- Closes the outer face of a trolley's drive wheel. It turns with the wheel at the widest part of the trolley's sides, so it scrapes along gateposts and must be quick to replace with hand tools.
- Datum: the wheel's middle plane, z outward along the axle.
- The steel rim is a dish with its floor at z 1.5, a 99 mm inside diameter, and a 120 mm flange at z 23.5. The tyre's side rises from z 26 at 126 mm diameter to z 27.7 at 135 mm, and bulges to z 30.5 outside 150 mm.
- The axle's end reaches z 30 on the centre, with an M12 nut round it.
- An M4 thread lies behind the rim's floor, 34 mm off the axle, midway between two of the four M6 screws that hold the rim. These sit on a 62 mm circle, and their 10 mm heads reach z 7.5.
- Room outward: to z 70.
- White, in sun, rain and mud.
- 400 a year.

The cover needs a dome, a centring ring and a screw post in one piece, and 400 a year pay for a small injection mould. ASA stays white in the sun.

The dome is 135 mm across, which covers the rim's flange, and its crown stands at z 34. Its edge, at z 29, stays 1.3 mm off the tyre. With a 2.2 mm wall it clears the axle's end by 1.8 mm. A ring behind it, 98.2 mm at its tip, enters the 99 mm rim and centres the cover, so the screw only has to hold it. The ring tapers to leave the mould.

The post reaches down to the rim's floor, so tightening the screw presses plastic on steel and doesn't pull the dome in. The M4 head sits on 3 mm of material at the bottom of a bore that widens outward from 8.2 to 9 mm, out of reach of a gatepost. One screw frees the cover.

The part in CadQuery (millimetres):

```python
"""Hub cover. Origin in the wheel's middle plane. A spigot centres it in the rim and one sunk screw holds it."""

import math

import cadquery as cq

CLEAR = {2: 2.4, 3: 3.4, 4: 4.5, 5: 5.5, 6: 6.6, 8: 9}  # clearance holes, ISO 273
RIM_T = 1.5
RIM_D = 102
CAP_D, CAP_EDGE, CAP_CROWN, CAP_WALL, CAP_SCREW_R, CAP_SEAT = 135, 29, 34, 2.2, 34, 3


def turned(points, origin=(0, 0, 0)):
    """A solid turned about the vertical through origin from (radius, z) corners."""
    return cq.Workplane("XZ", origin=origin).polyline(points).close().revolve(360, (0, 0, 0), (0, 1, 0))


CAP_SCREW = [(0, -CAP_SCREW_R)]


def dish(wall):
    """Crown radius and centre, then the edge arc's start, middle and end, of the hub cover's outer face, or a wall further in."""
    r, top = CAP_D / 2 - wall, CAP_CROWN - wall
    crown_r = ((r - 4) ** 2 + 2**2) / (2 * 2)
    centre = cq.Vector(0, top - crown_r, 0)
    start, end = cq.Vector(r - 4, top - 2, 0), cq.Vector(r, CAP_EDGE, 0)
    # the edge arc leaves the crown tangentially, so its centre is on the crown's radius
    inward, chord = (centre - start).normalized(), end - start
    edge_r = chord.dot(chord) / (2 * inward.dot(chord))
    edge_centre = start + inward * edge_r
    middle = edge_centre + ((start + end) * 0.5 - edge_centre).normalized() * edge_r
    return crown_r, centre, start, middle, end


def on_crown(x, crown_r, centre):
    return (x, centre.y + math.sqrt(crown_r**2 - x**2))


def meet_crown(low, high, crown_r, centre):
    """Where the line from low up through high meets the crown."""
    a = cq.Vector(*low, 0)
    along = (cq.Vector(*high, 0) - a).normalized()
    m = a - centre
    b = m.dot(along)
    p = a + along * (math.sqrt(b**2 - m.dot(m) + crown_r**2) - b)
    return (p.x, p.y)


CAP_SPIGOT, CAP_SPIGOT_END, CAP_BORE, CAP_ROOT_R = RIM_D - 2 * RIM_T - 0.8, 12, 8.6, 0.6


def cap_screw_room():
    """The counterbore that the hub cover's screw goes down."""
    seat, hole, bore = RIM_T + CAP_SEAT, CLEAR[4] / 2, CAP_BORE / 2
    room = turned(
        [(0, RIM_T), (hole, RIM_T), (hole, seat), (bore - 0.2, seat), (bore + 0.2, CAP_CROWN), (0, CAP_CROWN)],
        origin=(*CAP_SCREW[0], 0),
    )
    # the counterbore's floor corner
    return room.edges(cq.selectors.RadiusNthSelector(1)).fillet(CAP_ROOT_R)


inside = CAP_CROWN - CAP_WALL - 0.4
spigot_r = CAP_SPIGOT / 2
outer_r, outer_centre, outer_start, outer_middle, outer_end = dish(0)
inner_r, inner_centre, inner_start, inner_middle, inner_end = dish(CAP_WALL)

# the spigot's flanks, from its end up to the underside of the crown
flank_out = (spigot_r + 0.4 * 0.25 / (inside - CAP_SPIGOT_END), CAP_SPIGOT_END + 0.4)
flank_in = (spigot_r - 1.2, CAP_SPIGOT_END)
root_out = meet_crown(flank_out, (spigot_r + 0.25, inside), inner_r, inner_centre)
root_in = meet_crown(flank_in, (spigot_r - 1.45, inside), inner_r, inner_centre)

part = (
    cq.Workplane("XZ")
    .moveTo(0, CAP_CROWN)
    .threePointArc(on_crown(outer_start.x / 2, outer_r, outer_centre), (outer_start.x, outer_start.y))
    .threePointArc((outer_middle.x, outer_middle.y), (outer_end.x, outer_end.y))
    .lineTo(inner_end.x, inner_end.y)
    .threePointArc((inner_middle.x, inner_middle.y), (inner_start.x, inner_start.y))
    .threePointArc(on_crown((inner_start.x + root_out[0]) / 2, inner_r, inner_centre), root_out)
    .lineTo(*flank_out)
    .lineTo(spigot_r - 0.4, CAP_SPIGOT_END)
    .lineTo(*flank_in)
    .lineTo(*root_in)
    .threePointArc(on_crown(root_in[0] / 2, inner_r, inner_centre), (0, CAP_CROWN - CAP_WALL))
    .close()
    .revolve(360, (0, 0, 0), (0, 1, 0))
)
boss = turned(
    [(0, RIM_T), (CAP_BORE / 2 + 1.4, RIM_T), (CAP_BORE / 2 + 1.9, inside + 0.5), (0, inside + 0.5)],
    origin=(*CAP_SCREW[0], 0),
)
part = part.union(boss)

# where the spigot and the screw's boss meet the underside
part = part.edges().filter(
    lambda e: e.IsClosed()
    and CAP_EDGE + 1 < e.Center().z < inside + 0.4
    and e.BoundingBox().xlen < CAP_SPIGOT + 2
).fillet(CAP_ROOT_R)

result = part.cut(cap_screw_room())
```
